- Two of these, face to face, hold both folding blades of a drone's propeller to its motor.
- Datum: rotor axis, and the motor's flat top face.
- Motor: a 25.94 mm spigot, 4 mm high, and four M5 on a 40 mm circle, whose screws pass through both clamps.
- Blades: each pivots on an M8 bolt 50 mm from the axis. Root and washers are 42 mm across, and fold through 104° either way.
- A steel sleeve on each bolt keeps the clamps' inner faces 20 mm apart. The 17 mm root, two 1 mm washers and a disc spring, 1 mm high as fitted, fill this gap; the spring presses on the upper clamp with 590 N.
- Each blade pulls outward with an estimated 9 kN at 2,300 rpm, shared by the two clamps. The rotor gives 500 N of thrust and takes 36 N m.
- Loads vary with every turn. Pesticide mist.
- 24,000 a year.

This is a fatigue part with a simple flat outline, made 24,000 times a year. Forged 7075-T6 suits it: strong and light, with only the seats and holes left to machine.

The plate is 6 mm thick and tapers from a broad hub to a rounded wing at each pivot, where a raised seat makes it 7 mm. Each clamp takes 4.5 kN a blade. Across the bolt hole about 35 × 7 mm of metal remains, so the pull alone gives 18 MPa; on the bolt it bears with 80 MPa. Blade lift adds bending that these figures leave out, so a fatigue test must confirm the plate.

A central boss rises 10 mm above the seats, half the 20 mm gap. The two bosses meet, and the M5 screws clamp solid metal. The blades' bending peaks at the boss's foot, where a sharp corner would start a crack, so a 2 mm radius leads it into the plate. This radius covers 1.8 mm of the plate, which therefore reaches 2.4 mm beyond the foot at the hub's sides. It clears the blade washers by 1.4 mm. Each seat's foot, only 2.5 mm further out, has a 0.5 mm radius, which just fits beside the other.

A 26 mm bore centres the lower clamp on the motor's spigot. The spigot is too short to reach the upper clamp, which the M8 bolts in their 8.2 mm holes place within about 0.2 mm of the lower one. Holes and back are machined in one set-up, then the bosses are faced. Five degrees of draft frees the forging, and anodising protects it.

CAD program (FreeCAD, mm):

```python
"""Propeller clamp."""

import math
import FreeCAD as App
import Part
from FreeCAD import Vector

CLEAR = {3: 3.4, 4: 4.5, 5: 5.5, 6: 6.6, 8: 8.2, 12: 12.4}
HUB_PCD = 40
SHAFT_HEAD = 26
BLADE_PIVOT = 50
ROOT_T = 17
WASHER_T = 1
CLAMP_T, CLAMP_BOSS_R, CLAMP_WING_R = 7, 27, 20
BOSS_FOOT_R, SEAT_FOOT_R = 2, 0.5  # a crack would start in a sharp corner
DISC_SPRING_H = 1  # fitted, 590 N: 1.1 N m of friction on each blade
CLAMP_GAP = ROOT_T + 2 * WASHER_T + DISC_SPRING_H


def tan(degrees):
    return math.tan(math.radians(degrees))


def polar(radius, degrees):
    return radius * math.cos(math.radians(degrees)), radius * math.sin(math.radians(degrees))


def boss(at, radius, start, end, draft):
    """An upright cone that has its radius at start and narrows toward end."""
    height = end - start
    return Part.makeCone(radius, radius - height * tan(draft), height, Vector(*at, start))


def outline(big, small, z):
    """The clamp's plan: arcs about the hub and both blade pivots, joined by tangents."""
    angle = math.degrees(math.acos((big - small) / BLADE_PIVOT))
    ax, ay = polar(big, angle)
    bx, by = polar(small, angle)
    bx += BLADE_PIVOT
    edges = []
    for s in (1, -1):
        a1, b1 = Vector(s * ax, -s * ay, z), Vector(s * bx, -s * by, z)
        b2, a2 = Vector(s * bx, s * by, z), Vector(s * ax, s * ay, z)
        edges += [
            Part.LineSegment(a1, b1).toShape(),
            Part.Arc(b1, Vector(s * (BLADE_PIVOT + small), 0, z), b2).toShape(),
            Part.LineSegment(b2, a2).toShape(),
            Part.Arc(a2, Vector(0, s * big, z), Vector(-s * ax, s * ay, z)).toShape(),
        ]
    return Part.Wire(edges)


def clamp_forging(stock):
    """A propeller clamp with that much stock on its milled faces."""
    big, small = CLAMP_BOSS_R + 3.5, CLAMP_WING_R + 2  # the hub has room for the radius at the boss's foot
    inset = CLAMP_T * tan(5)
    plate = Part.makeLoft([outline(big, small, -1), outline(big - inset, small - inset, CLAMP_T - 1)], True, True)
    bosses = [boss((0, 0), CLAMP_BOSS_R + 0.5, CLAMP_T - 1, CLAMP_T + CLAMP_GAP / 2 + stock, 5)]
    for x in (BLADE_PIVOT, -BLADE_PIVOT):
        bosses.append(boss((x, 0), CLAMP_WING_R, CLAMP_T - 1, CLAMP_T + stock, 5))
    clamp = plate.multiFuse(bosses).removeSplitter()
    for radius, foot_radius in ((CLAMP_BOSS_R + 0.5, BOSS_FOOT_R), (CLAMP_WING_R, SEAT_FOOT_R)):
        feet = [
            e for e in clamp.Edges
            if isinstance(e.Curve, Part.Circle)
            and abs(e.Curve.Radius - radius) < 1e-4
            and abs(e.Curve.Center.z - (CLAMP_T - 1)) < 1e-4
        ]
        clamp = clamp.makeFillet(foot_radius, feet)
    if not stock:
        clamp = clamp.cut(Part.makeBox(4 * BLADE_PIVOT, 2 * BLADE_PIVOT, 2, Vector(-2 * BLADE_PIVOT, -BLADE_PIVOT, -2)))
    return clamp


def hole(at, radius):
    """A cutter that goes right through the clamp."""
    return Part.makeCylinder(radius, CLAMP_T + CLAMP_GAP, Vector(*at, -1))


holes = [hole((0, 0), SHAFT_HEAD / 2)]
for i in range(4):
    holes.append(hole(polar(HUB_PCD / 2, 45 + 90 * i), CLEAR[5] / 2))
for x in (BLADE_PIVOT, -BLADE_PIVOT):
    holes.append(hole((x, 0), CLEAR[8] / 2))

result = clamp_forging(0).cut(holes)
Part.show(result)
```
